The front left corner of a floor robot needs a status light that people can see from ahead and from the side. Design the piece that closes the opening in the hood and spreads the light.

Origin: the floor below the robot's centre, x to its left, y to the rear. The hood is 2.8 mm thick. At 39 mm height its outside is a circle of radius 263 with a flat at x = 215, joined by a 32 mm radius, and it leans inward by 3° going up. The opening runs from the hood's lower edge, at 39 mm, to 60 mm. It begins at the front at x = 105 below and 119 above, with a 3.5 mm radius in that upper corner, and ends on the side at y = −95.

The light source is a flexible LED strip, 10 mm high and 3 mm thick, stuck to a surface. Inside the hood, 25 mm of depth are free up to a height of 64.5 mm. The strip must be fitted from below. Knocks from parcels are likely. 800 a year.

The curved, leaning face and the seat for the strip are best made as one moulding. Opal polycarbonate spreads the light and takes knocks.

In section the piece is a channel, open below. Its front fills the opening flush with the hood, with 0.2 mm of play. A 2 mm roof joins it to a 2 mm back wall, 16 mm behind the outside at the lower edge and about 15 mm at the strip's height. The strip sticks to that wall and faces out, so about 9 mm of air lie between LEDs and lens and soften the bright dots.

Above the opening, a 2 mm flange rises 3.5 mm behind the hood and gives the adhesive its surface. It ends at 63.5 mm, under the height limit.

The front leans in by 3° and the back wall leans the other way, so the channel narrows upward and its core draws out downward. The slanted front end draws freely, and the side end has 1° of draft. Radii of 1 mm in the channel's inner corners ease the flow and the stress.

The model, in FreeCAD:

```python
"""Front left lens."""

import math
import FreeCAD as App
import Part
from FreeCAD import Vector

BODY_R = 263
BODY_HALF_W = 215
CORNER_R = 32
BASE_Z = 20
BASE_T = 5
FLOOR_Z = BASE_Z + BASE_T
RIM_H = 14
SHELL_Z = FLOOR_Z + RIM_H
SHELL_DRAFT = 3
SHELL_WALL = 2.8  # what a 4 mm sheet thins to
LEAN = math.tan(math.radians(SHELL_DRAFT))
GLUE = 0.1
BEHIND = SHELL_WALL + GLUE  # from the shell's outside to what is bonded inside it
WINDOW_R, WINDOW_PLAY = 3.5, 0.2
LIGHT_H, LIGHT_SIDE_Y = 21, 95
LIGHT_FRONT_X, LIGHT_SLANT = 105, 14
FLANGE_T, FLANGE_LAP, LENS_KEY, LENS_DRAFT = 2, 3.5, 2.5, 1  # bonding flanges
ROOT_R = FLANGE_T / 2  # in the lens's inside corners
LENS_BOX = 16  # depth of a lens's back wall, on which the LEDs face out
INSET_Z = 87


def round_with_flats(inset, z):
    up = Vector(0, 0, 1)
    w, r = BODY_HALF_W - inset, CORNER_R - inset
    x = BODY_HALF_W - CORNER_R
    y = math.sqrt((BODY_R - CORNER_R) ** 2 - x ** 2)
    turn = math.degrees(math.atan2(y, x))
    return Part.Wire([
        Part.makeCircle(r, Vector(x, y, z), up, 0, turn),
        Part.makeCircle(BODY_R - inset, Vector(0, 0, z), up, turn, 180 - turn),
        Part.makeCircle(r, Vector(-x, y, z), up, 180 - turn, 180),
        Part.makeLine(Vector(-w, y, z), Vector(-w, -y, z)),
        Part.makeCircle(r, Vector(-x, -y, z), up, 180, 180 + turn),
        Part.makeCircle(BODY_R - inset, Vector(0, 0, z), up, 180 + turn, 360 - turn),
        Part.makeCircle(r, Vector(x, -y, z), up, 360 - turn, 360),
        Part.makeLine(Vector(w, -y, z), Vector(w, y, z)),
    ])


def walled(inset, low, high):
    """All that lies within the shell's round wall and side flats, moved in by inset."""
    plans = [round_with_flats(inset + (z - SHELL_Z) * LEAN, z) for z in (low, high)]
    return Part.makeLoft(plans, True, True)


def backed(inset, low, high):
    """The same, but leaning out, as the lenses' back walls do."""
    plans = [round_with_flats(inset - (z - SHELL_Z) * LEAN, z) for z in (low, high)]
    return Part.makeLoft(plans, True, True)


def edges_at(shape, z):
    return [e for e in shape.Edges if abs(e.CenterOfMass.z - z) < 1e-4]


def light_window(play=0.0, draft=0.0, high=LIGHT_H):
    """What a front light takes out of the corner at +x."""
    lean = high * math.tan(math.radians(draft))
    foot = LIGHT_FRONT_X + play
    head = foot + LIGHT_SLANT * high / LIGHT_H
    top = SHELL_Z + high - play
    seen = Part.makePolygon([
        Vector(foot, 0, SHELL_Z),
        Vector(BODY_R, 0, SHELL_Z),
        Vector(BODY_R, 0, top),
        Vector(head, 0, top),
        Vector(foot, 0, SHELL_Z),
    ])
    window = Part.Face(seen).extrude(Vector(0, -BODY_R, 0))
    corner = [e for e in window.Edges
              if all(abs(v.X - head) < 1e-4 and abs(v.Z - top) < 1e-4 for v in e.Vertexes)]
    window = window.makeFillet(WINDOW_R, corner)

    side = -(LIGHT_SIDE_Y + play)
    beyond = Part.makePolygon([
        Vector(0, side, SHELL_Z),
        Vector(0, -BODY_R, SHELL_Z),
        Vector(0, -BODY_R, SHELL_Z + high),
        Vector(0, side - lean, SHELL_Z + high),
        Vector(0, side, SHELL_Z),
    ])
    return window.common(Part.Face(beyond).extrude(Vector(BODY_R, 0, 0)))


LENS_STEP_Z = SHELL_Z + LIGHT_H - LENS_KEY
LENS_TOP = SHELL_Z + LIGHT_H + FLANGE_LAP


def lens_room():
    """The channel between the lenses' faces and their back walls."""
    room = walled(BEHIND, FLOOR_Z, LENS_STEP_Z)
    room = room.makeFillet(ROOT_R, edges_at(room, LENS_STEP_Z))
    room = room.fuse(walled(BEHIND + FLANGE_T, FLOOR_Z, LENS_TOP - FLANGE_T)).removeSplitter()
    room = room.cut(backed(LENS_BOX, BASE_Z, LENS_TOP))
    return room.makeFillet(ROOT_R, edges_at(room, LENS_TOP - FLANGE_T))


def lens_back():
    """The outside of the lenses' roofs and back walls, all round the body."""
    ring = walled(BEHIND, SHELL_Z, LENS_TOP)
    ring = ring.cut(backed(LENS_BOX + FLANGE_T, FLOOR_Z, INSET_Z))
    roof = max(ring.Faces, key=lambda f: f.CenterOfMass.z)
    inner = min(roof.Wires, key=lambda w: w.BoundBox.XLength)
    return ring.makeFillet(ROOT_R + FLANGE_T, inner.Edges)


def lens():
    # flange, roof and back wall
    box = lens_back().common(light_window(WINDOW_PLAY, LENS_DRAFT, LENS_TOP - SHELL_Z + WINDOW_PLAY))
    # the face, reaching in as far as the middle of the channel
    pane = walled(0, SHELL_Z, LENS_TOP).cut(walled(LENS_BOX / 2, FLOOR_Z, INSET_Z))
    pane = pane.common(light_window(WINDOW_PLAY, LENS_DRAFT))
    return pane.fuse(box).removeSplitter().cut(lens_room()).removeSplitter()


result = lens()
Part.show(result)
```
